Six identical pads go into each treadmill, 120,000 a year. Four stand under the base and two stop a pair of swinging steel arms.

- Under the base: the tubes are 30 mm wide, with their undersides 8 mm above the floor.
- As a stop: the pad lies on a tube 50 mm wide. A 25 mm wide arm comes to rest 8 mm above that tube, across the pad's middle and along its length.
- Every place has a 3.3 mm hole in a 1.5 mm steel wall, at the pad's centre. It can be reached only from the pad's side.
- Load: up to 1,500 N on a foot, with the shocks of running.
- The floor is wood or carpet and must not be scratched, and no metal may touch the arms.

Shock, grip and a floor that scratches call for rubber. I mould the pad in natural rubber, 50 x 28 mm and 8 mm high, so it fits on the 30 mm tube one way and fills the 50 mm tube the other.

A 4.2 mm tapping screw goes in from the open side. Its head, about 3.5 mm high, sits in a pocket on 2 mm of rubber, so it ends 2.5 mm below the face. Floor and arm meet only rubber until the pad is squeezed by that much.

About 1,030 mm² of face is left round the pocket and inside the rounded edges. At 1,500 N that is 1.5 MPa, which solid rubber bears. The sides have 3 degrees of draft and the face a 1.5 mm edge radius, so the pad leaves a plain mould easily.

The part in CadQuery (millimetres):

```python
"""Foot. z = 0 lies against the tube and the face for floor or arm is on top, so under the base the pad is turned over."""

import cadquery as cq

DRAFT = 1
CLEAR = 4.5

FOOT_H = 8
FOOT_LENGTH, FOOT_W, FOOT_SEAT = 50, 28, 2  # the seat is the rubber under the screw's head

outline = cq.Sketch().rect(FOOT_LENGTH, FOOT_W).vertices().fillet(6)

# A drafted body, with the edge between walls and roof rounded.
body = (
    cq.Workplane("XY")
    .placeSketch(outline)
    .extrude(FOOT_H, taper=3)
    .faces(">Z")
    .edges()
    .fillet(1.5)
)

# A round core pin, 9.5 across at the seat, widening upward.
pin = (
    cq.Workplane("XY", origin=(0, 0, FOOT_SEAT))
    .circle(9.5 / 2)
    .extrude(FOOT_H + 1 - FOOT_SEAT, taper=-DRAFT)
)

result = (
    body.cut(pin)
    .faces(">Z")
    .workplane(origin=(0, 0, 0))
    .hole(CLEAR)
)
```
